A refrigerator door turns at its top on a fixed pin that hangs from a bracket. Heights are from the bracket's underside, on the pivot axis.

1. The bracket is 6 mm thick and has a 10.3 mm square hole. There is 40 mm of free room above it.
2. The door's plastic bush starts 6 mm below the bracket and is 22 mm deep. Its bore is 14.2 mm at the mouth and widens to 14.6 mm. Two loose washers of about 15 mm bore lie in the gap.
3. The door pulls sideways with 54 N. It can be lifted by 1 mm and must stay engaged.
4. The pin must not turn with the door, and must come off with hand tools when the door is rehung.
5. 219,000 door cycles, indoors. 1,500 are needed a year.

The bush sets the journal: 14 mm in diameter, which leaves 0.1 mm a side at the mouth. It is 26 mm long, so 20 mm runs in the bush and the end stays 2 mm short of the bush's bottom. A lift of 1 mm changes little.

Above the journal comes a 10 mm square that keys into the bracket. It is 5.5 mm long in a 6 mm plate, so a nut on the M8 tail pulls the journal's shoulder against the plate and not against the square. The tail stands 13.5 mm above the bracket, enough for a washer and a locking nut.

Strength is no issue. 54 N at about 17 mm gives 920 N mm; if the thread's core took it alone, it would see 35 MPa. That allows free-cutting steel, turned from bar, with four flats milled and a zinc coat against damp. Both ends have 1 mm chamfers, to find bush and nut.

The model, in build123d:

```python
"""Upper pin, drawn upside down: z = 0 is the bracket's underside, and the journal points up."""

from build123d import *

PLATE = 6
PIVOT_D = 14
SQUARE = 10
TAIL = 14
PIN_L = 26
UP, DOWN = (Align.CENTER, Align.CENTER, Align.MIN), (Align.CENTER, Align.CENTER, Align.MAX)
length = PIN_L
shank = 0

with BuildPart() as part:
    Box(SQUARE, SQUARE, PLATE - 0.5, align=DOWN)
    Cylinder(PIVOT_D / 2, PLATE, align=DOWN, mode=Mode.INTERSECT)
    Cylinder(PIVOT_D / 2, length, align=UP)
    Cylinder(4, PLATE - 0.5 + TAIL, align=DOWN)
    Cylinder(4, length + shank, align=UP)
    chamfer(part.edges().group_by(Axis.Z)[0] + part.edges().group_by(Axis.Z)[-1], 1)

result = part.part
```
